Chips fly at the lower front face of an aluminium router frame, and this part shields that face from the frame's foot up to two guide rails that start 103 mm above it. Taking the foot's centre as zero, the face is free between x = -43 and +43 mm. A lug for two buffers stands out of it from the left edge to x = -14, between heights 33 and 43, with a 3.5 mm radius on top where it meets the frame's side wall, and a notch for a spring takes the right edge from x = 37.5, between heights 14 and 44. The spring hangs on below its notch, over a lock screw, so that edge must stay clear down to the foot. An upright slot 17 x 33 mm, centred at height 69.5, must stay open. The frame offers M4 threads at (0, 42), (-30, 90) and (-30, 15). A carriage passes 8.5 mm in front of the face. We need 150 a year.

The job is to cover a flat face with little room in front, so a flat sheet does it. I take 1 mm 5052-H32, laser-cut and powder-coated. With M4 button heads of 2.2 mm it stands 3.2 mm off the face, well under the carriage's 8.5 mm.

The outline follows the frame with 0.5 mm of gap: 85 mm wide and from 0.5 to 102 mm high, so it ends below the rails. One corner is cut away for the spring and its notch. A bite in the left edge clears the lug, and runs 3.5 mm above it to clear the radius. The slot is repeated at full size. Three 4.5 mm holes take the screws, and the outline's corners are rounded to 1 mm. Laser cutting needs no tool, so the odd outline costs no extra set-up at 150 a year.

CAD program (CadQuery, mm):

```python
"""Chip guard, drawn lying flat: x runs from the frame's middle, y is the height above the foot's lower edge, and z points away from the frame's face."""

import cadquery as cq

CLEAR = {3: 3.4, 4: 4.5, 5: 5.5, 6: 6.6}
Z_DOWN = 62
OVERRUN = 1
WIDTH = 100
CHEEK_T = 7
SLOT_W, SLOT_H, SLOT_Z = 17, 33, 69.5
CORNER_R = 3.5  # radius between the lug's top and the frame's side wall
NOTCH_DEPTH = 12.5
NOTCH_Z1 = 44
HALF, CHANNEL = WIDTH / 2, WIDTH / 2 - CHEEK_T
GUARD_T, GUARD_Z0, GUARD_Z1, GUARD_GAP = 1, 0.5, 102, 0.5
GUARD_SCREWS = [(0, 42), (-30, 90), (-30, 15)]
SLIDE_Z = 103
CARRIAGE_Z0 = 15
BUFFER_D = 12
BUFFER_L = 12
STOP_T = 10
LOW_BUFFER_XS = (-33.5, -20.5)
LOW_STOP_Z = SLIDE_Z + CARRIAGE_Z0 - Z_DOWN - OVERRUN - BUFFER_L
LOW_STOP_X = LOW_BUFFER_XS[1] + BUFFER_D / 2 + 0.5

edge, step = CHANNEL - GUARD_GAP, HALF - NOTCH_DEPTH - GUARD_GAP
guard = (
    cq.Workplane("XY")
    .polyline([
        (-edge, GUARD_Z0),
        (step, GUARD_Z0),
        (step, NOTCH_Z1 + GUARD_GAP),
        (edge, NOTCH_Z1 + GUARD_GAP),
        (edge, GUARD_Z1),
        (-edge, GUARD_Z1),
        # round the buffers' lug
        (-edge, LOW_STOP_Z + CORNER_R),
        (LOW_STOP_X + GUARD_GAP, LOW_STOP_Z + CORNER_R),
        (LOW_STOP_X + GUARD_GAP, LOW_STOP_Z - STOP_T - GUARD_GAP),
        (-edge, LOW_STOP_Z - STOP_T - GUARD_GAP),
    ])
    .close()
    .extrude(GUARD_T)
    .edges("|Z")
    .fillet(1)
    .faces(">Z")
    .workplane(origin=(0, SLOT_Z, 0))
    .slot2D(SLOT_H, SLOT_W, 90)
    .cutThruAll()
    .faces(">Z")
    .workplane(origin=(0, 0, 0))
    .pushPoints(GUARD_SCREWS)
    .hole(CLEAR[4])
)

result = guard
```
